Design the panel that closes the rear of a dispenser's base, where the electronics drawer comes out through an opening 362 mm wide and 93 mm high; 300 are needed a year, for indoor use. From a datum on the machine's middle, 40 mm below the opening's top edge, the base offers M4 threads 191 mm to each side, 36 mm up and down, and the drawer two more 55 mm to each side, 28 mm down. The panel carries a 60 mm fan 110 mm to one side (M4 on a 50 mm square), which blows out through it, and a mains inlet 110 mm to the other (body 28 x 32 mm, M3 screws 40 mm apart), and it needs an earth connection; fingers must not reach the fan.

A flat plate is enough here, because the base and the drawer's tab back it up. It is laser-cut from 1.2 mm steel and powder coated, with no folds. At 400 x 104 mm it laps the opening by 19 mm at each side and 12 mm at the top.

The fan's grille is cut straight into the sheet, which saves buying a guard. Seven slots 4 mm wide stand at 7 mm pitch and shorten from 52 to 29.5 mm to follow the fan's circle. They leave about 1,150 mm² open and are too narrow for a finger.

The inlet's window is 28.5 x 32.5 mm, and its two screws go into clinch nuts, so the inlet fits from outside. A 4 mm hole 60 mm from the middle takes a pressed earth stud. The hole and a 12 mm circle round it on the inner face are masked from the powder coat, so that the toothed washer under the earth lug bites on bare steel. All screws into the base and the drawer pass through 4.5 mm holes.

CAD program (build123d, mm):

```python
"""Rear panel."""

from build123d import *

UP = (0, 0, 1)
FRONT = (0, -1, 0)
CUT, BOTH = Mode.SUBTRACT, (-1, 1)
CLEAR = {3: 3.4, 4: 4.5, 5: 5.5, 6: 6.6, 8: 9, 10: 11}
CLINCH_HOLE = {3: 4.2, 4: 5.4}
T = 1.2
TRAY_SCREWS = [(s * 55, 60) for s in BOTH]
REAR_EARTH_X = 60
REAR_Z = 88
REAR_SIZE = (400, 104)
REAR_SCREWS = [(sx * 191, sz * 36) for sx in BOTH for sz in BOTH]
FAN_X = -110
INLET_X = 110
FAN_HOLES = [(FAN_X + sx * 25, sz * 25) for sx in BOTH for sz in BOTH]
INLET_HOLES = [(INLET_X + s * 20, 0) for s in BOTH]


def upright(points, y, dx=0, dz=0):
    """A pattern in x and z, shifted and put at a depth."""
    return [(x + dx, y, z + dz) for x, z in points]


def spots(points, way=UP):
    """Places whose z points along way, out of the work."""
    return [Plane(p, z_dir=way).location for p in points]


def about(size, middle=0):
    return middle - size / 2, middle + size / 2


def drilled(points, way, d, depth):
    with Locations(*spots(points, way)):
        Cylinder(d / 2, depth, align=(Align.CENTER, Align.CENTER, Align.MAX), mode=CUT)


def rounded(plane, x, y, radius):
    with BuildSketch(plane) as section:
        with Locations((sum(x) / 2, sum(y) / 2)):
            RectangleRounded(x[1] - x[0], y[1] - y[0], radius)
    return section.sketch


with BuildPart() as panel:
    extrude(rounded(Plane.XZ, about(REAR_SIZE[0]), about(REAR_SIZE[1]), 3), -T)
    with BuildSketch(Plane.XZ):
        for k in range(-3, 4):
            with Locations((FAN_X, 7 * k)):
                SlotOverall(52 - 2.5 * k * k, 4)
        with Locations((INLET_X, 0)):
            RectangleRounded(28.5, 32.5, 2)  # IEC C14 inlet with fuse drawer
    extrude(amount=-T, mode=CUT)
    drilled(upright(REAR_SCREWS + FAN_HOLES, 0) + upright(TRAY_SCREWS, 0, dz=-REAR_Z), FRONT, CLEAR[4], T)
    drilled(upright(INLET_HOLES, 0), FRONT, CLINCH_HOLE[3], T)
    drilled([(REAR_EARTH_X, 0, 0)], FRONT, 4, T)

result = panel.part
```
